This is the face of a robot arm on which tools are mounted. Datum: the last reducer's output face, positive toward the tool, angles seen from the tool.

The reducer centres you on its 72 mm rim. It has eight M6 threads on a 48 mm circle, the first at 22.5°, and takes a 4 mm dowel at radius 24, 0°. Its fixed case, with a 92 mm rim and screw heads on a 106 mm circle, ends at −3 mm. To set zero, a 5 mm gauge key drops in behind you at 90° and reaches inward to radius 39.

The tool face lies at +21 mm: 63 mm pilot for a 5 mm spigot, six M10 threads on a 100 mm circle from 0°, and an 8 mm dowel on that circle at 270°.

The hardest stop gives 400 N m tilting and 280 N m twisting. Tools are changed often, in dusty halls. 1,500 a year.

Frequent tool changes wear threads and pilot, so the flange is C45 steel, not aluminium. It is turned, then drilled and tapped, and nickel plated against rust, because the tool face can't be painted.

A 125 mm disc, 15 mm thick, carries the tool. Behind it an 84 mm hub, 8 mm long, holds the disc 9 mm clear of the case's screw heads. A 2 mm recess in the hub fits over the reducer's rim.

The eight M6 screws enter from the tool side. Their heads sit in counterbores 7 mm deep, 1 mm below the floor of the 63 mm pilot, so no tool can touch them. Tilting loads the worst of them with 4 × 400/(8 × 0.048) = 4.2 kN.

The pilot is 6 mm deep, 1 mm more than the spigot, so the faces meet first. The M10 threads go right through the 15 mm. The gauge key gets a 5 mm notch in the hub's edge. A 25 mm hole runs through the middle.

The part in OpenSCAD (millimetres):

```openscad
// Tool flange. z = 0 is the hub's rear edge, 2 mm behind the reducer's output face, and z points toward the tool.

$fn = 96;
eps = 0.01;

FLANGE_Y = 135;
LEAD_IN = 0.5;
PRESS = 0.02;  // off the bores for pins
SCREW_CLEAR = 6.6;
COUNTERBORE_D = 11;
COUNTERBORE_DEPTH = 7;
SMALL_DOWEL = [4, 10];
MARK_W = 5;  // zero mark: with the axis at zero, a gauge key drops into this notch and the one in the reducer's case
MARK_DEPTH = 4;

// Reducer output
OUT_D = 72;
OUT_DEPTH = 2;
OUT_CIRCLE = 48;
OUT_SCREWS = 8;
OUTPUT_Y = 114;

FLANGE_D = 125;
FLANGE_CIRCLE = 100;
FLANGE_PILOT = 63;
FLANGE_DOWEL = 8;
FLANGE_T = 15;
PILOT_DEPTH = 6;
TOOL_THREAD = 10;
TOOL_SCREWS = 6;

HUB_D = 84;
BORE_D = 25;
FLANGE_HUB = FLANGE_Y - FLANGE_T - OUTPUT_Y + 2;
LENGTH = FLANGE_HUB + FLANGE_T;
PILOT_Z = LENGTH - PILOT_DEPTH;

module ring(d, count, first = 0)
    for (k = [0 : count - 1])
        rotate([0, 0, first + 360 * k / count])
            translate([d / 2, 0, 0])
                children();

// The turned body, with a lead-in on each edge that stands out.
module blank()
    rotate_extrude($fn = 192)
        polygon([
            // outside
            [HUB_D / 2 - LEAD_IN, 0],
            [HUB_D / 2, LEAD_IN],
            [HUB_D / 2, FLANGE_HUB],
            [FLANGE_D / 2 - LEAD_IN, FLANGE_HUB],
            [FLANGE_D / 2, FLANGE_HUB + LEAD_IN],
            [FLANGE_D / 2, LENGTH - LEAD_IN],
            [FLANGE_D / 2 - LEAD_IN, LENGTH],
            // inside
            [FLANGE_PILOT / 2 + LEAD_IN, LENGTH],
            [FLANGE_PILOT / 2, LENGTH - LEAD_IN],
            [FLANGE_PILOT / 2, PILOT_Z],
            [BORE_D / 2 + LEAD_IN, PILOT_Z],
            [BORE_D / 2, PILOT_Z - LEAD_IN],
            [BORE_D / 2, OUT_DEPTH + LEAD_IN],
            [BORE_D / 2 + LEAD_IN, OUT_DEPTH],
            [OUT_D / 2, OUT_DEPTH],
            [OUT_D / 2, LEAD_IN],
            [OUT_D / 2 + LEAD_IN, 0]
        ]);

// A reamed hole down from z = 0; the drill goes 1 mm deeper and leaves its point.
module dowel_hole(d, depth) {
    r = round((d - 0.2) * 20) / 40;
    deep = depth + 1;
    rotate_extrude()
        polygon([
            [0, -deep - r / tan(59)],
            [r, -deep],
            [r, -depth],
            [d / 2, -depth],
            [d / 2, 1],
            [0, 1]
        ]);
}

module zero_mark()
    translate([0, 0, -1])
        linear_extrude(MARK_DEPTH + 1)
            hull()
                for (y = [41, 47])
                    translate([0, y])
                        circle(d = MARK_W);

difference() {
    blank();

    // tool threads
    ring(FLANGE_CIRCLE, TOOL_SCREWS)
        translate([0, 0, FLANGE_HUB - 1])
            cylinder(d = TOOL_THREAD, h = FLANGE_T + 2);

    // dowel hole
    translate([0, -FLANGE_CIRCLE / 2, LENGTH])
        dowel_hole(FLANGE_DOWEL, 8);

    // carrier screw holes and counterbores
    ring(OUT_CIRCLE, OUT_SCREWS, 22.5) {
        translate([0, 0, OUT_DEPTH - 1])
            cylinder(d = SCREW_CLEAR, h = PILOT_Z - OUT_DEPTH + 1 + eps);
        translate([0, 0, PILOT_Z - COUNTERBORE_DEPTH])
            cylinder(d = COUNTERBORE_D, h = COUNTERBORE_DEPTH + 1);
    }

    // A dowel is pressed half into one piece, and slides into the other.
    translate([OUT_CIRCLE / 2, 0, OUT_DEPTH])
        rotate([180, 0, 0])
            dowel_hole(SMALL_DOWEL[0] - PRESS, SMALL_DOWEL[1] / 2);

    zero_mark();
}
```
